Coolant runs through a server above its live mainboard. Your part catches any leak from the joints and leads it to a sensing cord, 5 wide and 1.5 thick, that starts 66 from the rear wall, runs forward on the centreline and lies round the cold plate.

Datum: centreline, rear wall's outer face, case's underside. Two tubes start at joints 30 from the wall, 17 each side and 58 up, and run forward into a cold plate centred at 400. The plate is 88.9 wide, 101.6 long, with its underside 14.8 up; your part is sealed to that. Below it, a processor of 58 × 72 must touch the plate. Four screw posts, 8 across, stand at 37.5 each side and 35 to front and rear, and end 13.8 up. Plate and tray are lowered together 4.2 too far forward, then slid back.

Keep clear of connectors up to 39 high within 28 of the wall, a power supply's guide 33.7 to the right as far as 180, memory 75 each side of the plate, port bodies 45 up, and the ports' keeper plate, which reaches 3.9 from the wall's outer face and down to 42 up. 3,000 a year; flame-retardant.

A tray folded from sheet would have open corners to seal. At 3,000 a year a mould pays, and it gives a tight basin in one piece. PC-ABS V0 is flame-retardant and does not conduct. The wall is 2 mm, but 3.7 mm in the two corners where the gutter meets the pan, with 2 degrees of draft and the parting line at the rim, 44.5 mm up.

Round the cold plate lies a pan of 116 × 136 mm, which leaves room for the cord on all sides. A gutter 64 mm wide runs from it to the rear, under the tubes. It steps up over the connectors, and ahead of them slopes down at 45 degrees, so a leak at the rear joints runs forward to the cord. Its underside over the connectors is 40 mm up, 1 mm clear of the tallest of them; at 39 mm it would touch. This leaves the gutter 2.5 mm deep there.

The floor's upper face lies level with the plate's underside, to be glued there. An opening of 62 × 84 mm clears the processor. Four slots, 9 × 18 mm, clear the posts, which rise 1 mm into the floor; their length allows the 4.2 mm slide.

The slots alone would let some leaks past. The plate's screw holes, 5.5 mm wide round a 5.2 mm shoulder, open above them, so coolant on the plate's top, or from its seam beside a hole, could run down a screw to the live board and miss the cord. The tray cannot close this path itself, so the mainboard's designer is asked for a self-adhesive washer of closed-cell EPDM sponge, 5.2 mm inside, 8 mm outside and 1.5 mm thick, stuck on top of each post, where the 1 mm gap under the plate squeezes it tight. Coolant then fills the hole and runs over the plate's edge into the pan. A loose washer would be dragged aside by the 4.2 mm slide. The slots leave 0.5 mm round each washer. The posts still lack these washers, and until they have them a leak can reach the board this way.

CAD program (CadQuery, mm):

```python
"""Drip tray. Lies under every joint of the server's loop, and is sealed to the cold plate's underside round the processor."""

from math import radians, tan
import cadquery as cq

SKIN_T = 1.21
IO_Z = (9, 37)
STANDOFF_H = 4
BOARD_T = 1.6
CHIP_Y, SOCKET_H, CHIP_H = 400, 4, 4
PLATE_SCREWS = [(x, y) for x in (-37.5, 37.5) for y in (-35, 35)]
DRIP_T, DRIP_TOP, DRIP_DRAFT, GUTTER_W, GUTTER_Y, LEDGE_Y, PAN_W, PAN_L = 2, 44.5, 2, 64, 4.5, 34, 116, 136
BOARD_Z = SKIN_T + STANDOFF_H
CHIP_Z = BOARD_Z + BOARD_T + SOCKET_H
PLATE_Z = CHIP_Z + CHIP_H


def basin(wall):
    """The drip tray's outside, or the room within a wall: a gutter that steps over the rear connectors, and a pan."""
    # The connectors stand 2 above their opening in the rear wall, and the ledge clears them by 1
    floor, ledge, knee = PLATE_Z - DRIP_T + wall, IO_Z[1] + 3 + wall, LEDGE_Y + wall * tan(radians(22.5))
    gutter = (
        cq.Workplane("YX", origin=(0, (GUTTER_Y + CHIP_Y) / 2, DRIP_TOP))
        .rect(CHIP_Y - GUTTER_Y - 2 * wall, GUTTER_W - 2 * wall)
        .extrude(DRIP_TOP - floor, taper=DRIP_DRAFT)
    )
    pan = (
        cq.Workplane("YX", origin=(0, CHIP_Y, DRIP_TOP))
        .rect(PAN_L - 2 * wall, PAN_W - 2 * wall)
        .extrude(DRIP_TOP - floor, taper=DRIP_DRAFT)
    )
    step = (
        cq.Workplane("YZ")
        .polyline([(0, 0), (knee + ledge, 0), (knee, ledge), (0, ledge)])
        .close()
        .extrude(GUTTER_W, both=True)
    )
    return gutter.union(pan).cut(step).edges("not >Z").fillet(1.5 * DRIP_T - wall)


window = (
    cq.Workplane("XY", origin=(0, CHIP_Y, PLATE_Z))
    .rect(62, 84)
    .extrude(-DRIP_T)
    .edges("|Z")
    .fillet(2)
)
slots = (
    cq.Workplane("XY", origin=(0, CHIP_Y, PLATE_Z))
    .pushPoints(PLATE_SCREWS)
    .slot2D(18, 9, 90)
    .extrude(-DRIP_T)
)

result = basin(0).cut(basin(DRIP_T)).cut(window).cut(slots)
```
